Side hand rail of a gait treadmill; patients grip it and fall against it.
- Datum: centre of the rail's foot, on top of the frame. Distances are back toward the patient, and up.
- It continues a mitred tube stub, 60 × 3, that ends 13 back and 38 up and leans back 19 degrees.
- Two clamps for 60 tube sit on it: one 340 back and 550 up, where the rail leans 48 degrees from upright; one 902 back and 824 up, leaning 80 degrees.
- The grip must reach at least 1080 back.
- Hand loads 1100 back: 1000 N down, or 500 N sideways.
- The lower clamp also props a fall-arrest arch. Its proof load leaves an estimated 1.4 kN m of bending at the rail's foot.
- Wiped with disinfectant. 200 a year.

Stub and clamps ask for 60 tube, and their positions and leans all lie on one arc. So the rail is a single rolled bend of R 1135 through 73 degrees, with 40 straight at the foot and 55 at the grip. One radius means one setting of the rolls. The ends stay square, since the stub below has the mitre.

It ends 1194 back from the foot.

The wall is 3, in S355, which gives 7290 mm³. A patient's 1000 N at 1100 back make 1.1 kN m, or 151 MPa at the foot. The arch's proof load decides the steel: 1.4 kN m give 192 MPa. S235 would be left with a margin of only a fifth, while S355 has nearly twice what it needs. Powder coating after welding gives a closed surface for wiping.

CAD program (OpenSCAD, mm):

```openscad
// Upper rail. The origin is the centre of its lower end, where it meets the stub, 13 back and 38 up from the brief's datum.
// It is drawn with its foot upright along z, and curves toward -y, which is back; as fitted, all of it is tipped back by 19 degrees.

$fn = 96;
bend_fn = 720;
eps = 0.01;

tube_d = 60;
rail_wall = 3;
upper_lean = 19;
upper_lead = 40;
upper_r = 1135;
upper_end = 92;
upper_tail = 55;

// A round bar along the rail's centreline, longer by extra at each end.
module bent_rod(d, lead, radius, angle, tail, extra = 0) {
    translate([0, 0, -extra])
        cylinder(d = d, h = lead + extra + eps);

    translate([0, -radius, lead]) {
        rotate([90, 0, 90])
            rotate_extrude(angle = angle, $fn = bend_fn)
                translate([radius, 0])
                    circle(d = d, $fn = 96);

        rotate([angle, 0, 0])
            translate([0, radius, -eps])
                cylinder(d = d, h = tail + extra + eps);
    }
}

module bent_tube(d, wall, lead, radius, angle, tail) {
    difference() {
        bent_rod(d, lead, radius, angle, tail);
        bent_rod(d - 2 * wall, lead, radius, angle, tail, extra = 1);
    }
}

bent_tube(tube_d, rail_wall, upper_lead, upper_r, upper_end - upper_lean, upper_tail);
```
